At the tip of a robot's swinging track arm, two pulley halves turn on one short fixed axle, one on each side of a plate. Sliding the axle along the plate tensions the belt, and it must then stay put.

Measured from the plate's middle plane:

- The plate is 5 thick, with a slot 10.2 wide that allows 3 mm of movement each way.
- On each side a spacer fills 2.5 to 5.5, and a ball bearing of 10 bore and 6 width fills 5.5 to 11.5.
- The pulleys leave an opening of 22 mm diameter outside each bearing for a tool.
- The tip can press on the ground with 466 N, at worst all on one bearing.
- Wet, muddy use.
- 100 pieces a year.

The axle has to carry two bearings and also lock itself in a slot. I make it a turned tube of stainless 303, 9.98 outside to slide into the bearings, with an M6 thread right through. A screw and washer at each end then squeeze bearing, spacer, plate, spacer and bearing into one stack, and friction on the plate holds the belt's tension.

For that the axle must be shorter than the stack. The stack measures 23.0, the axle 22.6, so each washer bears on the bearing's inner ring and not on the axle's end.

With all 466 N on one bearing, its middle is 6 mm from the plate: 2.8 N m on a 10 x 6 tube of 85 mm³, or 33 MPa. Stainless needs no coating that would spoil the fit.

The part in FreeCAD (millimetres):

```python
"""Tip axle."""

import FreeCAD as App
import Part
from FreeCAD import Vector

EDGE = 0.4  # chamfer on turned edges
TIP_BEARING = (10, 22, 6)
TIP_BEARING_AT = 5.5


def tube(bore, outside, length, z=0):
    outer = Part.makeCylinder(outside / 2, length, Vector(0, 0, z))
    return outer.cut(Part.makeCylinder(bore / 2, length + 2, Vector(0, 0, z - 1)))


TIP_CLAMP_AT = TIP_BEARING_AT + TIP_BEARING[2]

piece = tube(6, TIP_BEARING[0] - 0.02, 2 * TIP_CLAMP_AT - 0.4, 0.2 - TIP_CLAMP_AT)
rims = [e for e in piece.Edges if isinstance(e.Curve, Part.Circle)]

result = piece.makeChamfer(EDGE, rims)
Part.show(result)
```
